Please design the rear beam under a pipetting robot's gantry. Datum: x from mid-machine, y back from the rail's centre line, z up from the upright tops.

It spans between side bars at x ±523.5, which have M6 clearance holes at y 0, z 15 and 45. On top, with its underside at z 58, lies a profile rail 15 mm wide and 948 long, with 16 M4 screws 60 apart; it must lie straight. Stop posts beside its ends, at x ±501, are held by M6 screws and take 1,250 N each along x.

The screw drive's feet stand at y 12.5: M5 at x 400 and 420, z 11 and 49, and at x -462, z 7 and 53. An earth screw, M4, is at x -490, z 30. A home switch, M3, sits at y -12.5, x 452, z 45.

Seating tips lifts the rail with up to 790 N at x -180. Yearly need: 60.

The drive's feet and the switch set a thickness of 25 mm. I make the beam 60 mm high from 6061-T6 flat bar. Lifted by 790 N at x -180, it sees 790 x 343.5 x 703.5 / 1,047 = 182,000 N mm. With 25 x 58³ / 12 = 406,000 mm⁴ that is 13 MPa and about 0.5 mm of lift, taken as a simple beam.

Straightness comes from one milling pass. It cuts the rail's seat 2 mm deep and leaves a shoulder 5 mm wide along the rear edge, against which the rail is pushed before its screws are tightened. The stop posts stand against the same shoulder, which keeps them from turning.

The ends are milled to length, because they set the distance between the side bars. All threads are blind and tapped in a jig; those for the rail are 11.5 mm deep. The beam is anodised, except at the earth screw: there a spot 12 mm across on the rear face, and the thread, are masked and stay bare, as the oxide would insulate the earth tag.

The part in CadQuery (millimetres):

```python
"""Rear beam, drawn in the machine's place: the brief's datum lies at x 0, y 292.5, z 550."""

import math
import cadquery as cq

SIDES = (-1, 1)
PITCH = {2.5: 0.45, 3: 0.5, 4: 0.7, 5: 0.8, 6: 1, 10: 1.5}
WIDTH = 1100
SHEET = 1.5
SKIN_X = WIDTH / 2 - SHEET
OPENING_TOP = 550
WINDOW_T = 5
BAR = 60
POST_T = 20
BEAM_T = 25
FRAME_OUT = SKIN_X - WINDOW_T
FRAME_IN = FRAME_OUT - POST_T
BEAM_Y = 292.5
BEAM_Z = OPENING_TOP + BAR / 2

RAIL_WIDTH = 15
RAIL_HEIGHT = 15
RAIL_PITCH = 60
RAIL_SINK = 5.3
RAIL_TOP = 28
SENSOR_NOSE = 16
SHOULDER = 2  # the step that a rail is laid against
SLAB = 12  # thickness of the gantry's plates
X_SEAT = OPENING_TOP + BAR - SHOULDER
X_RAIL_L = 948
X_TRAVEL = 366
GIRDER_X = 105
BRIDGE_X = GIRDER_X + POST_T / 2
BUMPER_L = 10
STOP_POST = (20, RAIL_WIDTH, RAIL_TOP + SLAB - 1)
X_THREAD = 825
X_SHOULDER = 370
MOUNT_BASE = 12
END_BLOCK_T = 14
TAG_T = 1
LOCK_WASHER = (4.3, 8, 0.5)

STOP_REACH = BUMPER_L + STOP_POST[0] / 2
STOP_X = X_TRAVEL + BRIDGE_X + STOP_REACH
END_BLOCK_X = X_SHOULDER - X_THREAD - END_BLOCK_T / 2

SEAT = cq.Plane((0, BEAM_Y, X_SEAT), (1, 0, 0), (0, 0, 1))
REAR = cq.Plane((0, BEAM_Y + BEAM_T / 2, BEAM_Z), (1, 0, 0), (0, 1, 0))
FORE = cq.Plane((0, BEAM_Y - BEAM_T / 2, BEAM_Z), (1, 0, 0), (0, -1, 0))
ENDS = [cq.Plane((s * FRAME_IN, BEAM_Y, BEAM_Z), (0, 1, 0), (s, 0, 0)) for s in SIDES]


def rail_holes(length):
    count = int((length - 10) // RAIL_PITCH) + 1
    return [(k - (count - 1) / 2) * RAIL_PITCH for k in range(count)]


def thread(body, plane, d, depth, places):
    """A blind tapped hole down from top, with its core hole two pitches deeper."""
    top = cq.Workplane(plane)
    return (
        body.copyWorkplane(top)
        .pushPoints(places)
        .hole(d, depth)
        .copyWorkplane(top)
        .pushPoints(places)
        .hole(d - PITCH[d], depth + 2 * PITCH[d])
    )


def tapped(body, plane, d, length, grip, places):
    depth = math.ceil(2 * (length - grip + 1.5 * PITCH[d])) / 2
    return thread(body, plane, d, depth, places)


bar = cq.Workplane("XY", origin=(0, BEAM_Y, BEAM_Z)).box(2 * FRAME_IN, BEAM_T, BAR)
bar = bar.cut(
    cq.Workplane("XY", origin=(-FRAME_IN, BEAM_Y - BEAM_T, X_SEAT)).box(
        2 * FRAME_IN, BEAM_T + RAIL_WIDTH / 2, SHOULDER, centered=False
    )
)

# beam screws
for end in ENDS:
    bar = tapped(bar, end, 6, 25, POST_T - 7, [(0, k) for k in (-15, 15)])

# rail screws and stop screws
bar = tapped(bar, SEAT, 4, 20, RAIL_HEIGHT - RAIL_SINK, [(x, 0) for x in rail_holes(X_RAIL_L)])
bar = tapped(bar, SEAT, 6, 40, STOP_POST[2] - 9, [(s * STOP_X, 0) for s in SIDES])

# motor mount and end block of the drive
bar = tapped(bar, REAR, 5, 20, MOUNT_BASE, [(X_SHOULDER - z, s * 19) for s in SIDES for z in (-30, -50)])
bar = tapped(bar, REAR, 5, 20, MOUNT_BASE, [(END_BLOCK_X, s * 23) for s in SIDES])

# sensor and earth
bar = tapped(bar, FORE, 3, 8, 3, [(452, X_SEAT + 3 - SENSOR_NOSE - BEAM_Z)])
bar = tapped(bar, REAR, 4, 8, LOCK_WASHER[2] + TAG_T, [(-490, 0)])

result = bar
```
